The right end of a three-pole, 660 V knife switch must close the last pole and house the mechanism that holds the shaft at off and 45° to each side. Datum: shaft axis and the earthed end plate's inner face. The pole lies 37.5 mm left of it.

- Shaft: 46 mm drum, ending 10.6 mm from the plate.
- Cam, 10 mm thick, against the plate: 28 mm radius, with two lugs 6 mm wide reaching 35 mm, horizontal at off. The lugs must stop at 45° each way under 45 Nm.
- Two followers, 27 mm wide and 10 mm thick, slide above and below the cam. Their springs seat 55 mm from the axis and push with up to 280 N per follower.
- The left neighbour holds the 5 mm contacts; they end 35 mm left of the datum. Its 15 mm stud tubes, 43 mm before and behind the axis, enter by 10 mm.
- Arc chutes, 38 mm wide over their sides, enter above and below. Each has a spring latch at front and back that must hook under a ledge 50 mm from the axis, 14.5 to 17.4 mm right of the pole.
- The end plate, 2.5 mm thick and 105.5 mm wide, reaches 56 mm above the axis and runs down past the housing. M6 studs through the tubes clamp it on, and a rim must frame its top and sides.
- 20,000 a year.

One moulding has to insulate a live pole from a steel detent and also stop the lever. Compression-moulded BMC does both: it withstands arcs and does not creep under a steady spring load as polyamide would.

The detent's room is a pocket 10.4 mm deep in the end face, 0.4 mm more than the cam, and the end plate closes it. Its guides are 27.2 mm wide at the floor for the 27 mm followers. Front and back, the pocket widens into sectors whose flanks meet the lugs at 45°. Two shoulders share the stop load: 45 Nm / (2 x 32 mm) is about 700 N each, still to be tested.

To make space for this, the pole's chamber reaches only 20 mm to the right, and the chute windows are cut short there too. Between chamber and detent 7.1 mm of BMC remains. Thick corners outside the detent are cored 13.2 mm deep, which leaves a 4.3 mm wall. The face toward the contacts is flat, with 15.2 mm sockets for the stud tubes.

The part in FreeCAD (millimetres):

```python
"""Right section. The origin is the brief's datum; z runs left along the shaft, y up and x to the front."""

import FreeCAD as App
import Part
from FreeCAD import Vector
from math import cos, radians, sin, sqrt, tan

PITCH = 65
SHAFT_Z = 120.5
THROW = 45
DRAFT, ROUND_DRAFT = 0.5, 1
PLAY = 0.2  # the usual clearance of a moulded or punched fit
BODY_W, BODY_H, BODY_R, WALL = 113, 120, 8, 4.3
BODY_END = 102.5
WINDOW_W, WINDOW_L = 47, 69
CHAMBER_RIGHT = 20
BEARING_D, BEARING_FROM = 58, 14
RIB_FROM, RIB_TO = 20, 26  # where the faces of the slanting ribs meet
GUSSET = 11  # lands for the contacts in the chambers' corners
CATCH_UP, CATCH_FROM, CATCH_W, GUIDE_W = 50, 12.5, 6, 3.5  # ledges for the chutes' latches and guides for their cheeks
STUD_Y = 43
STUD_HOLE = 6.6
BOSS_D, SPIGOT_D, SPIGOT_L = 22, 15, 10  # the spigots sleeve the studs across each seam
PLATE_W, PLATE_T, PLATE_TOP, PLATE_R = 105.5, 2.5, 176.5, 4.5
CONTACT_T = 5
TERMINAL_W = 35
ROWS = 72
ROW_OUT = (ROWS + TERMINAL_W) / 2
SHOULDER = BODY_W / 2 - WALL - PLAY
SHAFT_D = 46
CAM_R = 28
CAM_T = 10
STOP_R, STOP_W = 35, 6  # the cam's two lugs
FOLLOWER_W = 27
SPRING_UP = 32
DETENT_ROOM = CAM_T + 2 * PLAY
DETENT_SPRING = {"wire": 1.5, "outer": 9.5, "active_coils": 8, "free_length": 29, "fitted_length": 23}  # 61 N at off
DETENT_SEAT = SPRING_UP + DETENT_SPRING["fitted_length"]
CHUTE_W = 35
FIBRE_T = 1.5


def both_sides(half):
    """Completes an outline that is symmetric about x = 0."""
    return half + [(-x, y, r) for x, y, r in reversed(half) if x]


def rectangle(x1, y1, x2, y2, r=0):
    return [(x1, y1, r), (x2, y1, r), (x2, y2, r), (x1, y2, r)]


def outline(arcs):
    """A closed wire of arcs (start, middle, end), with straight lines across the gaps."""
    edges = []
    for i, (start, middle, end) in enumerate(arcs):
        last = arcs[i - 1][2]
        if (start - last).Length > 1e-6:
            edges.append(Part.LineSegment(last, start).toShape())
        if (end - start).Length > 1e-6:
            edges.append(Part.Arc(start, middle, end).toShape())
    return Part.Wire(edges)


def rounded(corners, z=0, inset=0):
    """A wire from corners (x, y, radius), anticlockwise, with its sides moved in by the inset."""
    points = [Vector(x, y, z) for x, y, r in corners]
    arcs = []
    for i, (x, y, r) in enumerate(corners):
        before = (points[i] - points[i - 1]).normalize()
        after = (points[(i + 1) % len(points)] - points[i]).normalize()
        corner = points[i] + (after - before) * (inset / before.cross(after).z)
        if r:
            r -= inset
            half_turn = before.getAngle(after) / 2
            reach = r * tan(half_turn)
            middle = corner + (after - before).normalize() * (r / cos(half_turn) - r)
            arcs.append((corner - before * reach, middle, corner + after * reach))
        else:
            arcs.append((corner, corner, corner))
    return outline(arcs)


def drafted(corners, z, height, draft=DRAFT):
    """A solid that narrows from height z: upward, or downward if the height is negative."""
    inset = abs(height) * tan(radians(draft))
    return Part.makeLoft([rounded(corners, z), rounded(corners, z + height, inset)], True, True)


def quarters(shape):
    """The shape and its mirror images about x = 0 and y = 0."""
    pair = [shape, shape.mirror(Vector(0, 0, 0), Vector(1, 0, 0))]
    return pair + [s.mirror(Vector(0, 0, 0), Vector(0, 1, 0)) for s in pair]


def half_pole(pole, chamber, bore_from=0):
    """Half a pole's housing along z, from the mould's parting to the seam."""
    seam, floor = pole - CONTACT_T / 2, pole - chamber
    side, roof = SHOULDER + PLAY, ROW_OUT + PLAY
    slope, round_slope = tan(radians(DRAFT)), tan(radians(ROUND_DRAFT))

    half = drafted(rectangle(-BODY_W / 2, -BODY_H / 2, BODY_W / 2, BODY_H / 2, BODY_R), 0, seam)
    room = both_sides([(side - GUSSET, -roof, 3), (side, GUSSET - roof, 3),
                       (side, RIB_FROM - side, 0), (RIB_FROM, 0, 0), (side, side - RIB_FROM, 0),
                       (side, roof - GUSSET, 3), (side - GUSSET, roof, 3)])
    nook = [(RIB_TO + BOSS_D / 2, BOSS_D / 2, 0), (side, BOSS_D / 2, 0), (side, side - RIB_TO, 0)]
    half = half.cut([drafted(room, seam, floor - seam)] + quarters(drafted(nook, seam, floor - seam)))

    bearing_h = chamber - BEARING_FROM
    bearing = Part.makeCone(BEARING_D / 2, BEARING_D / 2 - bearing_h * round_slope, bearing_h, Vector(0, 0, floor))
    catch = drafted(rectangle(WINDOW_L / 2 - CATCH_W / 4, CATCH_UP, WINDOW_L / 2 + CATCH_W * 3 / 4, ROW_OUT + 1),
                    floor, chamber - CATCH_FROM)
    half = half.fuse([bearing] + quarters(catch)).removeSplitter()

    window = drafted(rectangle(-WINDOW_L / 2, CATCH_UP - 2, WINDOW_L / 2, BODY_H - CATCH_UP + 2),
                     seam, pole - min(WINDOW_W / 2, chamber) - seam)
    half = half.cut([window, window.mirror(Vector(0, 0, 0), Vector(0, 1, 0))])

    guide = drafted(rectangle(WINDOW_L / 2 - GUIDE_W, CATCH_UP, WINDOW_L / 2 + GUIDE_W, ROW_OUT + 1),
                    floor, chamber - CHUTE_W / 2 - FIBRE_T - 2 * PLAY)
    half = half.fuse(quarters(guide)).removeSplitter()

    bore_r, bore_h = SHAFT_D / 2 + PLAY, seam - bore_from
    holes = [Part.makeCone(bore_r, bore_r + bore_h * round_slope, bore_h, Vector(0, 0, bore_from))]
    socket_r, socket_h = (SPIGOT_D + PLAY) / 2, SPIGOT_L + 2 * PLAY
    mouth = seam - SPIGOT_L
    for x in (-STUD_Y, STUD_Y):
        holes.append(Part.makeCone(socket_r - socket_h * slope, socket_r, socket_h, Vector(x, 0, seam - socket_h)))
        holes.append(Part.makeCone(STUD_HOLE / 2, STUD_HOLE / 2 + mouth * slope, mouth, Vector(x, 0, 0)))
    for hole in holes:
        half = half.cut(hole)
    return half.removeSplitter()


def plate_lip():
    """The rim of an end section round the top and sides of its plate."""
    up = Vector(0, 0, PLATE_T)
    body = rectangle(-BODY_W / 2, -BODY_H / 2, BODY_W / 2, BODY_H / 2, BODY_R)
    plate = rectangle(-PLATE_W / 2 - PLAY, -SHAFT_Z - PLAY, PLATE_W / 2 + PLAY, PLATE_TOP - SHAFT_Z + PLAY, PLATE_R)
    lip = Part.Face(rounded(body, -PLATE_T)).extrude(up)
    lip = lip.cut(Part.Face(rounded(plate, -PLATE_T)).extrude(up))
    return lip.cut(Part.makeBox(BODY_W, 2 * BODY_R, PLATE_T, Vector(-BODY_W / 2, -BODY_H / 2 - BODY_R, -PLATE_T)))


def detent_outline(z, grow=0):
    """The followers' guides, and the shoulders on which the cam's lugs end both throws."""
    r = 1.5
    cam, stop, lug = CAM_R + 2 * PLAY, STOP_R + 2 * PLAY, STOP_W / 2
    guide, seat = (FOLLOWER_W + PLAY) / 2, DETENT_SEAT - PLAY / 2
    origin, right, top = Vector(0, 0, 0), Vector(1, 0, 0), Vector(0, 1, 0)
    along = Vector(cos(radians(THROW)), sin(radians(THROW)), 0)
    across = Vector(-sin(radians(THROW)), cos(radians(THROW)), 0)

    def arc(centre, radius, start, end):
        middle = (start + end).normalize()
        return centre + start * radius, centre + middle * radius, centre + end * radius

    # centres of the corners' fillets
    tip = across * (lug - r) + along * sqrt((stop - r) ** 2 - (lug - r) ** 2)
    root = across * (lug + r) + along * sqrt((cam + r) ** 2 - (lug + r) ** 2)
    entry = Vector(guide + r, sqrt((cam + r) ** 2 - (guide + r) ** 2), 0)
    end = Vector(guide - r, seat - r, 0)
    to_tip, to_root, to_entry = (Vector(p).normalize() for p in (tip, root, entry))

    quarter = [arc(tip, r + grow, to_tip, across),
               arc(root, r - grow, across * -1, to_root * -1),
               arc(origin, cam + grow, to_root, to_entry),
               arc(entry, r - grow, to_entry * -1, right * -1),
               arc(end, r + grow, right, top)]
    below = [tuple(Vector(p.x, -p.y, 0) for p in reversed(points)) for points in reversed(quarter)]
    half = below + [arc(origin, stop + grow, Vector(to_tip.x, -to_tip.y, 0), to_tip)] + quarter
    other_half = [tuple(Vector(-p.x, -p.y, 0) for p in points) for points in half]
    return outline(half + other_half).translated(Vector(0, 0, z))


pole = BODY_END - PITCH
detent_room = Part.makeLoft([detent_outline(0, DETENT_ROOM * tan(radians(ROUND_DRAFT))),
                             detent_outline(DETENT_ROOM)], True, True)

coring_h = pole - CHAMBER_RIGHT - WALL
coring = drafted([(FOLLOWER_W / 2 + WALL, SPIGOT_D / 2, 0), (SHOULDER, SPIGOT_D / 2, 0),
                  (SHOULDER, SHOULDER, 3), (FOLLOWER_W / 2 + WALL, SHOULDER, 0)], 0, coring_h, ROUND_DRAFT)
coring = coring.cut(Part.makeCone(STOP_R + WALL, STOP_R + WALL + coring_h * tan(radians(ROUND_DRAFT)), coring_h))

section = half_pole(pole, CHAMBER_RIGHT, bore_from=DETENT_ROOM)
section = section.fuse(plate_lip()).removeSplitter()
section = section.cut(quarters(coring))
section = section.cut(detent_room).removeSplitter()

result = section
Part.show(result)
```
